This gear is also the output shaft of a servo: 1.05 N m at stall, 63 rpm free. Heights are from its lower end, on the axis.

- Lower bearing, 10 outside, 3 wide: inside the gear, 0 to 3, on a fixed spigot.
- Upper bearing, bore 6: 7.4 to 10.4. The shaft must slide in it, with 0.15 of end float.
- Driving pinion: 13 teeth, module 0.4, shift +0.3, teeth from 1.35 to 5.1, centre distance 11.4. Ratio 44:13.
- Another wheel passes above at 5.1 and can sink 0.1.
- Horn: standard 25-tooth spline, 5.9 across, M3 screw, shaft tip at 16.
- Sensor shaft from below: 3 mm, with a sprung blade 1.88 thick, ending at 5.2. No play allowed.
- Stop pin, 1.5 × 6.8: radius 6.6, in line with the blade, top at 7.0, 160 N.

The housing's bore round the teeth is 18.5. Build rate is 500,000 a year.

Teeth, bearing seats and spline must share one axis, so I turn the gear from C360 brass bar and hob the teeth. At stall the teeth carry 1.05 / 0.0088 = 119 N. A 3.3 wide wheel meshes over 3.25, and 119 / (3.25 × 0.4 × 0.4) = 229 MPa, which brass stands with little to spare.

The hub under the wheel is 16.2 across, just inside the tooth roots, so the hob clears it. It holds the bearing seat and the reamed hole for the stop pin, which grips by 0.02. A 1.8 slot in the seat's floor pinches the sensor's blade.

The journal is 5.99, so it slides in the upper bearing, and its 6.8 collar stops 0.15 below it. The spline is finer than our smallest hob and is milled. Its gaps run out into a 5.1 neck at full depth. That neck, bored for M3, sees about 46 MPa in torsion at stall.

The model, in CadQuery:

```python
"""Output gear. From the hub's face, which lies flush with the lower bearing."""

from math import acos, cos, pi, radians, sin, tan
import cadquery as cq

LEAD_IN = 0.3  # chamfer of seats and spigots
DECK_Z = 24.8
THRUST_PAD = 0.15
PRESSURE_ANGLE = 20
OUTPUT_WHEEL = (44, 0.4, -0.3, 0)  # count, module, shift, backlash
END_PLAY, END_FLOAT = 0.05, 0.15  # grease film at each thrust face, and the whole float on each axis
PASSING = 0.25  # left between gears that overlap in plan when they have floated toward each other
PIN_D = 1.5
HUB_HIGH = 0.2
WHEEL_1_WIDE = 1
WHEEL_2_WIDE = 1.2
WHEEL_3_WIDE = 2
OUTPUT_WIDE = 3.3
GEAR_1_Z = DECK_Z + THRUST_PAD + END_PLAY + HUB_HIGH
GEAR_2_Z = GEAR_1_Z + WHEEL_1_WIDE + END_FLOAT + PASSING
PINION_1_TOP = GEAR_2_Z + WHEEL_2_WIDE
OUTPUT_Z = PINION_1_TOP + END_FLOAT + PASSING
WHEEL_3_Z = OUTPUT_Z + OUTPUT_WIDE + END_FLOAT + PASSING + 2 * END_PLAY
PINION_2_TOP = WHEEL_3_Z + WHEEL_3_WIDE
UPPER_BEARING_Z = PINION_2_TOP + END_PLAY + PASSING
COLLAR_D, OUTPUT_HUB_D = 6.8, 16.2  # the hub under the wheel holds the lower bearing and the stop pin
TIP_Z = 42.9
SPLINE_TEETH, SPLINE_D, SPLINE_ROOT = 25, 5.9, 5.3  # standard 25T servo spline
SPLINE_LONG, SPLINE_CHAMFER = 3.6, 0.3
NECK_D, NECK_LONG = 5.1, 1.5  # the spline's gaps run out into it at full depth
HORN_THREAD, HORN_PITCH, HORN_MOUTH = 3, 0.5, 4.4  # M3 horn screw
HORN_THREAD_DEEP, HORN_DRILL_DEEP = 5, 7
BEARING = (6, 10, 3)  # bore, outside, wide
LOWER_BEARING_Z = 26.9  # two MR106ZZ, static rating 215 N against 160 N at stall on a 20 mm horn
SEAT_GRIP_BRASS = 0.01
JOURNAL_PLAY = 0.01
COLLAR_Z = UPPER_BEARING_Z - END_FLOAT  # the journal slides in the upper bearing, so the case screws load neither bearing
RELIEF_STEP, RELIEF_DEEP = 0.5, 0.25  # a seat's shoulder bears on the outer ring only
STOP_R = 6.6
STOP_GRIP = 0.02
DRIVE_SLOT, DRIVE_SLOT_DEEP = (4.4, 1.8), 2.3  # in the output gear, in the floor of the lower bearing's seat


def tip_diameter(teeth):
    count, module, shift, _ = teeth
    return module * (count + 2 + 2 * shift)


def tooth_outline(teeth):
    """Involute teeth, the first centred on +X."""
    count, module, shift, backlash = teeth
    pressure = radians(PRESSURE_ANGLE)
    pitch = module * count / 2
    base, tip = pitch * cos(pressure), tip_diameter(teeth) / 2
    root = tip - 2.25 * module
    thick = module * (pi / 2 + 2 * shift * tan(pressure)) - backlash
    start = max(base, root)

    def flank(r, side, middle):
        roll = acos(min(base / r, 1))
        angle = middle + side * (thick / (2 * pitch) + tan(pressure) - pressure - tan(roll) + roll)
        return r * cos(angle), r * sin(angle)

    radii = [start + (tip - start) * k / 4 for k in range(5)]
    step = 2 * pi / count
    outline = cq.Workplane("XY").moveTo(*flank(root, -1, 0))
    for middle in (k * step for k in range(count)):
        if root < base:
            outline = outline.lineTo(*flank(base, -1, middle))
        outline = (
            outline.spline([flank(r, -1, middle) for r in radii[1:]], includeCurrent=True)
            .threePointArc(flank(tip, 0, middle), flank(tip, 1, middle))
            .spline([flank(r, 1, middle) for r in radii[-2::-1]], includeCurrent=True)
        )
        if root < base:
            outline = outline.lineTo(*flank(root, 1, middle))
        outline = outline.threePointArc(flank(root, 0, middle + step / 2), flank(root, -1, middle + step))
    return outline.close()


bearing_bore, bearing_outside, seat_deep = BEARING
tip, wheel_from = TIP_Z - LOWER_BEARING_Z, OUTPUT_Z - LOWER_BEARING_Z
spline_from, journal_from = tip - SPLINE_LONG, COLLAR_Z - LOWER_BEARING_Z
seat_r = (bearing_outside - SEAT_GRIP_BRASS) / 2
spline_r = SPLINE_D / 2
spline_outline = (
    cq.Sketch()
    .circle(spline_r)
    .parray(SPLINE_ROOT / 2, 180 / SPLINE_TEETH, 360, SPLINE_TEETH)
    .polygon([(0, 0), (1, -1), (1, 1), (0, 0)], mode="s")  # gaps of 90 degrees
)
spline = (
    cq.Workplane("XY", origin=(0, 0, spline_from))
    .placeSketch(spline_outline)
    .extrude(SPLINE_LONG)
    .intersect(
        cq.Workplane(
            obj=cq.Solid.makeCone(
                spline_r - SPLINE_CHAMFER + SPLINE_LONG,
                spline_r - SPLINE_CHAMFER,
                SPLINE_LONG,
                pnt=cq.Vector(0, 0, spline_from),
            )
        )
    )
)
gear = (
    cq.Workplane("XY")
    .circle((bearing_bore - JOURNAL_PLAY) / 2)
    .extrude(spline_from - NECK_LONG)
    .edges(">Z")
    .chamfer(LEAD_IN)
    .union(cq.Workplane("XY").circle(NECK_D / 2).extrude(spline_from))
    .union(cq.Workplane("XY").circle(COLLAR_D / 2).extrude(journal_from))
    .union(cq.Workplane("XY").circle(OUTPUT_HUB_D / 2).extrude(wheel_from))
    .union(tooth_outline(OUTPUT_WHEEL).extrude(OUTPUT_WIDE).translate((0, 0, wheel_from)))
    .union(spline)
)
# Seat of the lower bearing
gear = (
    gear.cut(cq.Workplane("XY").circle(seat_r).extrude(seat_deep))
    .cut(cq.Workplane(obj=cq.Solid.makeCone(seat_r + LEAD_IN, seat_r, LEAD_IN)))
    .cut(cq.Workplane("XY").circle(seat_r - RELIEF_STEP).extrude(seat_deep + RELIEF_DEEP))
)
# Slot that drives the potentiometer, and the stop pin's hole
gear = gear.cut(
    cq.Workplane("XY", origin=(0, 0, seat_deep + RELIEF_DEEP)).slot2D(*DRIVE_SLOT).extrude(DRIVE_SLOT_DEEP)
).cut(
    cq.Workplane("XY").center(STOP_R, 0).circle((PIN_D - STOP_GRIP) / 2).extrude(wheel_from + OUTPUT_WIDE)
)
# Thread for the horn screw
gear = (
    gear.faces(">Z")
    .workplane(origin=(0, 0, tip))
    .cskHole(HORN_THREAD, HORN_MOUTH, 90, HORN_THREAD_DEEP)
    .faces(">Z")
    .workplane(origin=(0, 0, tip))
    .hole(HORN_THREAD - HORN_PITCH, HORN_DRILL_DEEP)
)

result = gear
```
